Six coil ends in a three-phase servo motor have to meet at one common point, the star point. It has no connection to the outside. The conductor lies in an insulating groove round the motor's axis, at radius 29 mm, 0.7 mm wide and 3.8 mm deep. Zero degrees is the direction of the power plug, whose contacts occupy the sector from 345° to 13°. Angles run clockwise, seen from the groove's open side.

The wires are 0.41 mm thick over their enamel. They come over the groove's wall at 19.5° and every 60° from there, about 4.9 mm above the groove's floor, and are joined permanently. An insulating roof lies 6.4 mm above that floor. Going round, the wires belong to phases W, V, U, W, V, U, and each carries 1.05 A continuous and 3.8 A at peak. The winding next to it reaches 143 °C. Plan for 30,000 a year.

Going round the ring, the three phase currents cancel after every third wire. No stretch therefore carries more than one wire's current, and a section of 1.5 x 0.5 mm runs at only 1.4 A/mm².

The bar is stamped flat from copper strip, with its six forks in the same plane, and then rolled to radius 29 mm. Standing on edge, it bends across its 0.5 mm thickness and fits the 0.7 mm groove. Nothing plugs onto it, so the copper stays untinned.

Each fork is 2.4 mm wide and 6.2 mm high, which leaves 0.2 mm under the roof. A slot 0.5 mm wide and 1.5 mm deep takes the wire for welding and holds it above the groove's walls. The arc runs from about 15° to 324°, 1.2 mm past the outer forks at each end, and leaves the plug's sector free.

CAD program (CadQuery, mm):

```python
"""Star bar."""

from math import cos, degrees, radians, sin
import cadquery as cq

TEETH = 12
BAR_W = 1.5
BAR_T = 0.5
BAR_OVER = 1.2
BAR_R = 29
FORK_W, FORK_H, FORK_SLOT, FORK_SLOT_L, STAR_FORK_TURN = 2.4, 6.2, 0.5, 1.5, 4.5  # a coil's end is welded into each fork
CARRIER_OUT = 32.6


def polar(r, angle):
    return r * cos(radians(angle)), r * sin(radians(angle))


SLOT_ANGLE = 180 / TEETH
TOOTH_ANGLES = [SLOT_ANGLE * (2 * k + 1) for k in range(TEETH)]
FORK_ANGLES = [a + STAR_FORK_TURN for a in TOOTH_ANGLES[::2]]


def bar_span():
    """First and last angle of a bar's arc."""
    over = degrees((FORK_W / 2 + BAR_OVER) / BAR_R)
    return FORK_ANGLES[0] - over, FORK_ANGLES[-1] + over


def bar_plan(width):
    """A band of that width along a bar."""
    first, last = bar_span()
    middle = (first + last) / 2
    inner, outer = BAR_R - width / 2, BAR_R + width / 2
    return (
        cq.Workplane("XY")
        .moveTo(*polar(inner, first))
        .threePointArc(polar(inner, middle), polar(inner, last))
        .lineTo(*polar(outer, last))
        .threePointArc(polar(outer, middle), polar(outer, first))
        .close()
    )


def make_bar():
    """It stands on the groove's floor, z = 0, and rises toward -Z, so that angles run clockwise seen from the roof: a fork for each coil end."""
    around_forks = (
        cq.Workplane("XY", origin=(0, 0, -BAR_W))
        .circle(CARRIER_OUT)
        .polarArray(BAR_R, FORK_ANGLES[0], 360, len(FORK_ANGLES))
        .rect(2 * BAR_T, FORK_W)
        .extrude(-FORK_H)
    )
    slots = (
        cq.Workplane("XY", origin=(0, 0, -FORK_H))
        .polarArray(BAR_R, FORK_ANGLES[0], 360, len(FORK_ANGLES))
        .rect(2 * BAR_T, FORK_SLOT)
        .extrude(FORK_SLOT_L)
    )
    return bar_plan(BAR_T).extrude(-FORK_H).cut(around_forks).cut(slots)


result = make_bar()
```
